A spring balancer holds up the hoses of a welding robot. It needs an arm to hang from, which rides on the elbow housing.

The arm stands in a clamping socket with a 19.1 mm bore that leans 10° forwards. An M6 screw, put in from the right through a clear hole in the socket, crosses the bore near its lower end, and must keep the arm from falling out if the clamp slackens; take this screw as datum. The bore runs on 45 mm above it and 15 mm below. The balancer's eye, 5 mm thick with an 8.5 mm hole, is to be screwed on 351 mm ahead and 549 mm above. The hoses pass below and beside the arm and rub on it. Balancer and hoses pull down with 45 N. Spatter and damp are usual. 300 a year.

A single bent rod gives a smooth support with no joints to catch a hose. I use cold-drawn 304, 19.05 mm thick, which fits the socket and needs no coating that rubbing hoses would wear off.

The rod rises 614 mm and then runs 250 mm forwards, with a 30 mm bend on its centre line. Tilted 10° by the socket, its tip reaches the balancer's place. At the socket's mouth the pull has a lever of 343 mm: 45 × 343 / 679 mm³ = 23 MPa, far below yield. The tip sinks by about 2 mm, which doesn't matter to a hanging balancer.

The tip has an M8 thread, 16 mm deep, for the balancer's screw. An M6 thread crosses the foot 12 mm from its end, so the safety screw locks into the rod itself.

CAD program (build123d, mm):

```python
"""Boom. A bent rod, tapped at its tip for the balancer's screw, and across its foot for the screw that locks it.

Drawn upright, with forwards along +X and the middle of the foot's end at the origin. The datum screw lies 12 mm above that; the socket gives the 10° lean."""

import math
from typing import NamedTuple
from build123d import *

class Holes(NamedTuple):
    """Like holes in the face that looks along `way` at `level`. kind: drilled, reamed, dowel (reamed, blind), tapped, blind (tapped) or flat (bottomed)."""
    way: str
    level: float
    spots: list
    d: float
    depth: float
    kind: str = "drilled"


class Seat(NamedTuple):
    """A round machined recess with its floor at `level`. `opening` is what is open before the cut; a fit gets a lead-in."""
    way: str
    level: float
    centre: tuple
    d: float
    height: float
    opening: float = 0
    fit: bool = False


class Flat(NamedTuple):
    """A machined plane at `level`, inside `corners`. A pocket has walls; any other flat runs out into the air."""
    way: str
    level: float
    corners: list
    height: float
    pocket: bool = False


INCH = 25.4
LEAD_IN = 0.5
PITCH = {3: 0.5, 4: 0.7, 5: 0.8, 6: 1, 8: 1.25, 10: 1.5, 12: 1.75, 16: 2, 20: 2.5}
CENTRE = (0, 0)
BOOM_D = INCH * 3 / 4
BOOM_RISE = 614
BOOM_ARM = 250
BOOM_BEND = 30
BOOM_FOOT = 12
WAYS = {"+X": (1, 0, 0), "-X": (-1, 0, 0), "+Y": (0, 1, 0), "-Y": (0, -1, 0), "+Z": (0, 0, 1), "-Z": (0, 0, -1)}


def point(way, level, spot):
    u, v = spot[:2]
    return Vector(*{"X": (level, u, v), "Y": (u, level, v), "Z": (u, v, level)}[way[1]])


def facing(way, level, centre=CENTRE):
    """The plane at `level` whose z looks along `way`."""
    return Plane(point(way, level, centre), (0, 1, 0) if way[1] == "X" else (1, 0, 0), WAYS[way])


def segments(corners):
    """A closed outline as (start, end, middle); middle is None on a straight, and lies on the arc of a rounded corner."""
    turns = []
    for k, (u, v, *radius) in enumerate(corners):
        here, r = Vector(u, v), radius[0] if radius else 0
        back, on = ((Vector(*corners[(k + step) % len(corners)][:2]) - here).normalized() for step in (-1, 1))
        half = math.radians(back.get_angle(on)) / 2
        if r > 0:
            run = r / math.tan(half)
            turns.append((here + back * run, here + on * run, here + (back + on).normalized() * (r / math.sin(half) - r)))
        else:
            turns.append((here, here, None))
    found = []
    for turn, following in zip(turns, turns[1:] + turns[:1]):
        if turn[2] is not None:
            found.append(turn)
        if (following[0] - turn[1]).length > 1e-6:
            found.append((turn[1], following[0], None))
    return found


def outline(corners, way="+Z", level=0):
    """The sketch of those corners on a face."""
    place = lambda p: point(way, level, (p.X, p.Y))
    return Face(Wire([Edge.make_line(place(a), place(b)) if m is None else Edge.make_three_point_arc(place(a), place(m), place(b)) for a, b, m in segments(corners)]))


def disc(d, centre=CENTRE, way="+Z", level=0):
    return Face(Wire.make_circle(d / 2, facing(way, level, centre)))


def prism(corners, axis, a, b):
    """The outline drawn out along the axis ("X", "Y" or "Z") from level a to level b."""
    return Solid.extrude(outline(corners, "+" + axis, a), Vector(WAYS["+" + axis]) * (b - a))


def rod(d, axis, a, b, centre=CENTRE):
    return Solid.make_cylinder(d / 2, abs(b - a), facing("+" + axis, min(a, b), centre))


def spun(profile, axis="Z", centre=CENTRE):
    """A profile of (radius, level) turned about the axis."""
    return Solid.revolve(facing("+" + axis, 0, centre) * outline(profile, "+Y"), 360, Axis(point("+" + axis, 0, centre), WAYS["+" + axis]))


def cutter(cut):
    """What a machined feature takes away."""
    axis, out = cut.way[1], sum(WAYS[cut.way])
    if isinstance(cut, Flat):
        return [prism(cut.corners, axis, cut.level, cut.level + out * cut.height)]
    if isinstance(cut, Seat):
        r, top = cut.d / 2, cut.level + out * cut.height
        mouth = [(r, top - out * LEAD_IN), (r + LEAD_IN, top)] if cut.fit else [(r, top)]
        return [spun([(0, cut.level), (r, cut.level), *mouth, (0, top)], axis, cut.centre)]
    r, end = cut.d / 2, cut.level - out * cut.depth
    if cut.kind in ("blind", "dowel"):
        core, floor = (r - PITCH[cut.d] / 2, end - out * 2.5 * PITCH[cut.d]) if cut.kind == "blind" else (r - 0.1, end - out)
        return [spun([(0, cut.level), (r, cut.level), (r, end), (core, end), (core, floor), (0, floor)], axis, spot) for spot in cut.spots]
    return [rod(cut.d, axis, cut.level, end, spot) for spot in cut.spots]


def machine(cuts):
    """Takes faces, seats and holes out of the part that is being built."""
    for cut in cuts:
        add(cutter(cut), mode=Mode.SUBTRACT)


BOOM_CUTS = [Holes("+X", BOOM_ARM, [(0, BOOM_RISE)], 8, 16, "blind"), Holes("-Y", -BOOM_D / 2, [(0, BOOM_FOOT)], 6, BOOM_D, "tapped")]

with BuildPart() as boom:
    with BuildLine(Plane.XZ):
        FilletPolyline((0, 0), (0, BOOM_RISE), (BOOM_ARM, BOOM_RISE), radius=BOOM_BEND)
    sweep(disc(BOOM_D))
    machine(BOOM_CUTS)

result = boom.part
```
